- Holds one rear pulley of a counterbalanced fume-hood window. The rope arrives level from the front, turns over the pulley and drops behind the hood's back panel.
- Datum: the back panel's front face and the rope's vertical plane.
- The pulley's axle is horizontal, parallel to the panel and 13.5 mm in front of it. It is 15 mm thick, and its flat end must seat 7 mm inward of the rope's plane. An M6 screw runs through it.
- The pulley dips through a panel slot 9 mm wide and 49 high, centred on rope and axle. Keep the slot free.
- The roof is 35 mm above the axle.
- If the other rope breaks, this one carries 84 N: the pulley then pulls 84 N forward and 84 N down.
- The place is dry, but some fumes may reach it.
- One stands at the left and one at the right: 1,200 a year.

An angle is enough: one leg stands forward to take the axle, the other lies on the panel. I laser-cut and fold it from DC01, spot-weld it to the back panel and powder coat the two together.

The standing leg is 27 mm deep and 50 high, with the axle's hole at its centre. Being even above and below the hole, the same piece turned over fits the other side. The 8.7 mm hole takes an M6 clinch nut, which stays 4 mm clear of the bend.

The other leg runs 30 mm inward, away from the slot, whose edge is 2.5 mm off.

Thickness follows from the forward pull, which tries to peel the bracket off. Taking the weld at mid-flange, the lever is 7 + 15 = 22 mm. At 2 mm thick the stress is 84 x 22/(50 x 2²/6) = 55 MPa. At 1.2 mm it would be 154 MPa, where soft DC01 may start to yield.

The part in OpenSCAD (millimetres):

```openscad
// Pulley bracket.
// The origin is on the axle's axis, at the face that its flat end seats on.
// x points forward and z inward: the panel's front face is at x = -13.5, the rope's plane at z = -7.
// Places ending in _Y count rearward from the hood's front.

$fn = 96;

CLINCH = 8.7;  // hole for an M6 clinch nut
PAD_T = 2;
BACK_Y = 597;
PULLEY_D = 50;
WEIGHT_Y = 610;
EYE_T = 3;
AXLE_Y = WEIGHT_Y - (EYE_T + PULLEY_D) / 2;

LENGTH = 2 * (BACK_Y - AXLE_Y);
WIDTH = 50;
HEIGHT = 30;
eps = 0.01;


// A sheet on z = 0, to outside sizes, whose west edge is folded up.
// The bend has an inside radius of one thickness.
module pan(length, width, height, t) {
    x = length / 2;
    bend = [2 * t - x, 2 * t];
    step = 360 / $fn;
    rotate([90, 0, 0])
        linear_extrude(width, center = true)
            polygon(concat(
                [[x, 0], [x, t]],
                [for (a = [270 : -step : 180]) bend + t * [cos(a), sin(a)]],
                [[t - x, height], [-x, height]],
                [for (a = [180 : step : 270]) bend + 2 * t * [cos(a), sin(a)]]
            ));
}


// spot welded to the back
difference() {
    pan(LENGTH, WIDTH, HEIGHT, PAD_T);
    translate([0, 0, -eps])
        cylinder(d = CLINCH, h = PAD_T + 2 * eps);
}
```
